- Drives the track of a pool cleaner and carries the cleaner's weight.
- Datum: y along the axle, toward the cleaner, from the front of the separate face's rim, 3 mm before the drum (mm).
- Two fixed HDPE bushes. Front: 15.6 diameter, narrowing to 15.4 at y 20.5, flange face at y 12.5. Rear: 18.6, narrowing to 18.4 at y 32.8, flange face at y 40.8.
- Track: inside radius 35.8; inner ribs 4 high, 3 wide at the root, 1.4 at the tip, y 3.5 to 27.9, pitch 7.25 at radius 36.9.
- Driving gear at 48.3 centres: module 1.5, 32 teeth, 20°, y 32 to 42. Ratio 1:1.
- A separate front face locates in a 59.6 opening at y 3. It has three windows, 3.2 radially by 7.5, centred at radius 19.1, with a catch face at y 7.4.
- Loads: 55 N from the floor, 3 N m in a jam, 60 rpm.
- Sandy, chlorinated water. 100,000 a year.

Torque enters at a gear and leaves at the track, so drum and gear are one acetal moulding and no joint carries the 3 N m. Acetal also runs well on the fixed bushes in water. It must be a UV-stabilised copolymer grade for chlorinated water, since chlorine and sunlight attack ordinary acetal.

The drum has 32 grooves, the number that fits the 7.25 mm pitch. It equals the tooth count, so a wheel meshed one tooth over still meets the track's ribs. The grooves are 3.2 mm wide at the floor, open outward at 11° and leave 0.4 mm under the ribs. They end at a 2.2 mm web, which is the track's rear flange.

The drum is open at the front, so it can be cored and the track slides on from there. Two lands in the hub follow the bushes' tapers with 0.25 mm of play.

Three hooks rise 23 mm from the web to hold the face. They bend 0.7 mm to snap in, about 0.6% strain. Windows in the web let the steel form their barbs.

CAD program (FreeCAD, mm):

```python
"""Wheel."""

import FreeCAD as App
import Part
from FreeCAD import Vector
from math import acos, cos, pi, radians, sin, sqrt, tan

DRAFT, BEARING_DRAFT, FREE_DRAFT = 0.5, 0.6, 1  # on ribs and journals; on both faces of a plain bearing; where nothing has to fit
LEAD_IN, ROOT_R = 0.5, 0.6
RUNNING = 0.25
END_PLAY, SNAP_PLAY = 0.3, 0.25  # along an axle, and under a catch
MODULE, TEETH, PRESSURE_ANGLE, TOOTH_CHAMFER = 1.5, 32, 20, 0.8
GEAR_BACK = 42
GEAR_RIM_R = 19.7
GEAR_RIB = 1.3
PLATE_SEAT = GEAR_BACK + END_PLAY
DRUM_R = 36
DRUM_GROOVES = TEETH  # one groove to a tooth, so that the wheels are in step with the track however they are meshed
DRUM_FRONT, DRUM_WEB, DRUM_BACK = 3, 28.4, 30.6
DRUM_INSIDE_R, GROOVE_R, GROOVE_FLOOR, GROOVE_FLANK = 29.8, 31.4, 3.2, 11
JOURNAL_TIP = 11
OUTER_JOURNAL_D = 12.6
INNER_JOURNAL_D = 15.6
BUSH_LONG = 9.5
BUSH_WALL = 1.5
BUSH_FLANGE = 1.5
HUB_PLAY = 0.2
OUTER_SEAT = JOURNAL_TIP + BUSH_LONG
HUB_FRONT, HUB_BACK = JOURNAL_TIP + BUSH_FLANGE + HUB_PLAY, PLATE_SEAT - BUSH_FLANGE - HUB_PLAY
SPOKES = 3
POCKET_FLOOR = 7.4
HOOK_R, HOOK_THICK, HOOK_WIDE, HOOK_BARB, HOOK_TIP = 17.6, 2, 7, 0.8, 5.2  # the hooks under their heads
HOOK_CATCH = POCKET_FLOOR - SNAP_PLAY


def slope(angle):
    return tan(radians(angle))


def turned(profile):
    """A body of revolution about Y from (radius, y) corners; a third figure rounds that corner."""
    corners = [Vector(corner[0], corner[1], 0) for corner in profile]
    joints = []
    for k, (r, y, *rounding) in enumerate(profile):
        corner = corners[k]
        if rounding:
            before = (corners[k - 1] - corner).normalize()
            after = (corners[(k + 1) % len(corners)] - corner).normalize()
            half = before.getAngle(after) / 2
            joints.append((corner + before * (rounding[0] / tan(half)),
                           corner + (before + after).normalize() * (rounding[0] / sin(half) - rounding[0]),
                           corner + after * (rounding[0] / tan(half))))
        else:
            joints.append((corner,))
    edges = []
    for k, joint in enumerate(joints):
        edges.append(Part.makeLine(joints[k - 1][-1], joint[0]))
        if len(joint) == 3:
            edges.append(Part.Arc(*joint).toShape())
    section = Part.Face(Part.Wire(edges))
    return section.revolve(Vector(0, 0, 0), Vector(0, 1, 0), 360)


def drawn(length, draft=DRAFT):
    """How far a drafted wall leans over a length."""
    return abs(length) * slope(draft)


def cone(d, tip, root, draft=DRAFT):
    """A drafted pin about Y, d across at its tip."""
    return turned([(0, tip), (d / 2, tip), (d / 2 + drawn(root - tip, draft), root), (0, root)])


def oblong(y, inner, outer, wide):
    """A rectangle in the upright plane at y, from inner to outer along X."""
    return Part.makePolygon([Vector(inner, y, -wide / 2), Vector(outer, y, -wide / 2),
                             Vector(outer, y, wide / 2), Vector(inner, y, wide / 2), Vector(inner, y, -wide / 2)])


def blade(inner, outer, foot, thick, tip, root):
    """A drafted radial rib along +X: from inner to outer at its tip, and out to foot at its root."""
    return Part.makeLoft([oblong(tip, inner, outer, thick),
                          oblong(root, inner, foot, thick + 2 * drawn(root - tip))], True, True)


def around(shape, count, start=0):
    """Copies about Y, turned anticlockwise as seen from outside."""
    return [shape.rotated(Vector(0, 0, 0), Vector(0, 1, 0), -(start + k * 360 / count)) for k in range(count)]


def toothed_rim(front):
    """Involute teeth with round roots, drafted toward the back and chamfered at the end that slides into mesh, on a rim."""
    pitch_r = MODULE * TEETH / 2
    base_r, tip_r, root_r = pitch_r * cos(radians(PRESSURE_ANGLE)), pitch_r + MODULE, pitch_r - 1.25 * MODULE
    involute = lambda r: tan(acos(base_r / r)) - acos(base_r / r)
    half = lambda r: pi / (2 * TEETH) + involute(pitch_r) - involute(r)
    flank = [Vector(r * cos(half(r)), r * sin(half(r)), 0) for r in (pitch_r - 0.8 * MODULE, pitch_r, tip_r)]
    circle = Part.Circle(*flank)
    centre, flank_r = circle.Center, circle.Radius
    step = 2 * pi / TEETH

    def outline(y, inset):
        """The teeth in the upright plane at y, with every wall moved inward by inset."""
        low, middle = (centre + (p - centre) * (1 - inset / flank_r) for p in flank[:2])
        tip_x = flank[2].x - inset
        high = Vector(tip_x, centre.y + sqrt((flank_r - inset) ** 2 - (tip_x - centre.x) ** 2), 0)

        def place(k, p, side):
            a = k * step
            return Vector(p.x * cos(a) - side * p.y * sin(a), y, p.x * sin(a) + side * p.y * cos(a))

        edges = []
        for k in range(TEETH):
            edges.append(Part.Arc(*[place(k, p, -1) for p in (low, middle, high)]).toShape())
            edges.append(Part.makeLine(place(k, high, -1), place(k, high, 1)))
            edges.append(Part.Arc(*[place(k, p, 1) for p in (high, middle, low)]).toShape())
            root = place(k + 0.5, Vector(root_r - inset, 0, 0), 1)
            edges.append(Part.Arc(place(k, low, 1), root, place(k + 1, low, -1)).toShape())
        return Part.Wire(edges)

    rim = Part.makeLoft([outline(front, 0), outline(GEAR_BACK, drawn(GEAR_BACK - front))], True, True)
    return rim.cut(turned([(tip_r - TOOTH_CHAMFER - 1, GEAR_BACK + 1), (tip_r + 1, GEAR_BACK + 1),
                           (tip_r + 1, GEAR_BACK - TOOTH_CHAMFER - 1)]))


def hub_bore():
    """The two lands that turn on the bushes; each narrows inward as its bush does."""
    outer, inner = ((d + RUNNING) / 2 + BUSH_WALL for d in (OUTER_JOURNAL_D, INNER_JOURNAL_D))
    return turned([(0, HUB_FRONT), (outer + LEAD_IN, HUB_FRONT), (outer, HUB_FRONT + LEAD_IN), (outer - drawn(OUTER_SEAT - HUB_FRONT - LEAD_IN, BEARING_DRAFT), OUTER_SEAT),
                   (inner - drawn(HUB_BACK - LEAD_IN - DRUM_BACK - 1, BEARING_DRAFT), DRUM_BACK + 1), (inner, HUB_BACK - LEAD_IN), (inner + LEAD_IN, HUB_BACK), (0, HUB_BACK)])


def groove():
    """One groove across the drum at +X, drafted wider toward the front."""
    sections = []
    for y, grown in ((DRUM_WEB, 0), (DRUM_FRONT, drawn(DRUM_WEB - DRUM_FRONT))):
        near, far = GROOVE_R - grown, DRUM_R + 1 + grown
        floor, mouth = (GROOVE_FLOOR / 2 + (r - GROOVE_R) * slope(GROOVE_FLANK) + grown / cos(radians(GROOVE_FLANK)) for r in (near, far))
        sections.append(Part.makePolygon([Vector(near, y, -floor), Vector(far, y, -mouth), Vector(far, y, mouth),
                                          Vector(near, y, floor), Vector(near, y, -floor)]))
    return Part.makeLoft(sections, True, True)


def drum():
    """The grooved drum for the track's ribs, with the web that is also its back flange, and the hub that turns on two bushes."""
    long = DRUM_WEB - DRUM_FRONT
    outer, inner = ((d + RUNNING) / 2 + BUSH_WALL for d in (OUTER_JOURNAL_D, INNER_JOURNAL_D))
    body = turned([(0, DRUM_WEB), (DRUM_INSIDE_R - drawn(long, 1.5 * DRAFT), DRUM_WEB, ROOT_R), (DRUM_INSIDE_R, DRUM_FRONT), (DRUM_R - drawn(DRUM_BACK - DRUM_FRONT, 1.5 * DRAFT), DRUM_FRONT), (DRUM_R, DRUM_BACK), (0, DRUM_BACK)])
    body = body.cut(around(groove(), DRUM_GROOVES))
    hub = turned([(0, HUB_FRONT), (outer + 2, HUB_FRONT), (outer + 2.2, OUTER_SEAT), (inner + 1.8, DRUM_WEB), (inner + 2.2, DRUM_BACK), (inner + 2, HUB_BACK), (0, HUB_BACK)])
    body = body.fuse(hub)
    spoke = blade(outer + 1, DRUM_INSIDE_R + 0.5, DRUM_INSIDE_R + 0.5, GEAR_RIB, HUB_FRONT + 2, DRUM_WEB + 1)
    body = body.fuse(around(spoke, SPOKES, 180 / SPOKES)).removeSplitter()
    return body.cut(hub_bore())


def hook():
    """Reaches through a window in the front face, and holds it by the catch face at POCKET_FLOOR."""
    outer, lean = HOOK_R + HOOK_THICK, (DRUM_WEB - HOOK_TIP) * slope(DRAFT)
    profile = [(HOOK_R + lean, DRUM_WEB + 1), (HOOK_R, HOOK_CATCH), (HOOK_R - HOOK_BARB, HOOK_CATCH), (HOOK_R - HOOK_BARB, HOOK_CATCH - 0.6),
               (HOOK_R + 0.2, HOOK_TIP), (outer, HOOK_TIP), (outer + 3 * lean, DRUM_WEB + 1)]
    wire = Part.makePolygon([Vector(x, y, -HOOK_WIDE) for x, y in profile + profile[:1]])
    arm = Part.Face(wire).extrude(Vector(0, 0, 2 * HOOK_WIDE))
    return arm.common(blade(HOOK_R - 2, outer + 2, outer + 2, HOOK_WIDE, HOOK_TIP, DRUM_WEB + 1))


def hook_window():
    """The way of the steel that forms a hook's barb."""
    return Part.makeLoft([oblong(HOOK_CATCH, HOOK_R - 1.8, HOOK_R + 0.1, HOOK_WIDE + 0.4),
                          oblong(DRUM_BACK + 1, HOOK_R - 4, HOOK_R + 1.4, HOOK_WIDE + 3)], True, True)


def make_wheel():
    wheel = drum()
    wheel = wheel.cut(around(hook_window(), SPOKES))
    wheel = wheel.fuse(around(hook(), SPOKES))
    # Gear on the back
    gear = toothed_rim(DRUM_BACK).cut(cone(2 * GEAR_RIM_R, DRUM_BACK, GEAR_BACK, FREE_DRAFT))
    return wheel.fuse(gear).removeSplitter()


result = make_wheel()
Part.show(result)
```
